- Keeps splashed oil and coolant out of a motor's terminal box (IP44), between the box and a flat machined pad.
- Datum: the pad's centre, midway between two M4 screws 53 mm apart along X. The pad is 30 mm wide (Y ±15).
- Above it: a block 61 mm long with ears 22 mm wide, held by the screws, and a cover whose upper side wall lands at Y 11.4 to 13, X ±22.5. Below, between X −8.7 and 18.8, only the floor of the block's cable entry closes the box: it lands from Y −11.7 down, and runs out past the pad's lower edge.
- To stay open: an earth screw with an 8 mm washer at (−15, −4.5), which must touch bare metal, and a 10 mm grommet at (−8.5, 3).
- Surfaces as moulded and as milled; two screws give all the pressure.
- 6,000 a year.

Two screws can't press a thick or stiff seal evenly over 61 mm, so this is soft nitrile sheet, 1 mm thick, which is meant to settle to 0.85 mm. Nitrile stands the oil. A flat outline needs only a steel-rule die.

The middle part is 45 mm long, from Y −14.5 to 13. That supports the cover's upper wall, gives the cable entry's floor a seal 2.8 mm wide, and stays 0.5 mm inside the pad's lower edge. Two ears, 22 mm wide, run out to 61 mm under the block, with 4.5 mm holes for its screws.

One window of 39.4 x 19 mm clears both earth washer and grommet. The washer comes closest, at 0.7 mm from the end, so it still bites on bare metal. Above the window a band 3.5 mm wide remains under the cover's wall.

CAD program (build123d, mm):

```python
"""Terminal gasket. Seals block and cover on the frame's pad."""

from build123d import *

CLEAR = {4: 4.5, 5: 5.5, 6: 6.4}
PAD_W = 30
BLOCK_L = 61
BLOCK_SCREW_PITCH = 53
EAR_W = 22
LID_L = 45
LID_W = 26
GASKET_T = 1
GASKET_W = 3.5
GASKET_OUTLINE = [(s * x, y) for s in (1, -1) for x, y in
                  [(LID_L / 2, 0.5 - PAD_W / 2), (LID_L / 2, -EAR_W / 2), (BLOCK_L / 2, -EAR_W / 2), (BLOCK_L / 2, EAR_W / 2), (LID_L / 2, EAR_W / 2),
                   (LID_L / 2, LID_W / 2)][::s]]
GASKET_WINDOW = (LID_L - 2 * GASKET_W + 1.4, LID_W - 2 * GASKET_W)

with BuildPart() as gasket:
    with BuildSketch():
        Polygon(*GASKET_OUTLINE, align=None)
        RectangleRounded(*GASKET_WINDOW, 0.5, mode=Mode.SUBTRACT)
        with GridLocations(BLOCK_SCREW_PITCH, 0, 2, 1):
            Circle(CLEAR[4] / 2, mode=Mode.SUBTRACT)
    extrude(amount=GASKET_T)

result = gasket.part
```
